Dirt enters the bin of a cleaning robot upward through a chimney, and must not fall back when the suction stops or the owner carries the bin. The chimney's opening is 71 mm wide and 15 mm deep, in a level top face; its rim is 1.8 mm wide at the front and sides, and behind the opening the face runs on for 8.8 mm. This part closes the opening by itself and opens by up to 50° in the air stream, at 1,300 Pa of suction, thousands of times among dust and hair. 100,000 a year.

A hinged plate with a pin would clog with hair. A single sheet of rubber is seal and hinge in one, and has no gap for hair to enter.

EPDM stays supple and withstands ageing and washing. At 0.8 mm thick its weight needs only 0.0008 m × 1,200 kg/m³ × 9.8 m/s² = 9 Pa to lift. Bending it takes far more: with a modulus of about 4 MPa and 18 mm free ahead of the bonded strip, turning its tip up by 50° (0.87 rad) needs 4,000,000 Pa × (0.8 / 18)³ × 0.87 / 2 = about 150 Pa. Together that is an eighth of the 1,300 Pa, so the suction opens it, and its own spring and weight shut it when the fan stops.

The sheet measures 74 × 25 mm. It overlaps the opening by about 1.5 mm at the front and sides, enough to seal while staying on the rim. At the rear a strip about 7 mm wide is bonded to the face, and the rubber bends just ahead of it. Corners of 2 mm radius keep tears from starting.

It is cut from the roll with a steel-rule die, so it needs no mould.

CAD program (CadQuery, mm):

```python
"""Flap. Its front is -y, and z = 0 lies on the chimney's top face.

CHIMNEY is the opening at its foot; it narrows evenly to 71 x 15 mm at the top.
"""

import cadquery as cq

CHIMNEY = (-36, 36, 10, 26)
FLAP_T = 0.8

x0, x1 = CHIMNEY[0] - 1, CHIMNEY[1] + 1
y0, y1 = CHIMNEY[2] - 1, CHIMNEY[3] + 8

result = (
    cq.Workplane("XY")
    .center((x0 + x1) / 2, (y0 + y1) / 2)
    .rect(x1 - x0, y1 - y0)
    .extrude(FLAP_T)
    .edges("|Z")
    .fillet(2)
)
```
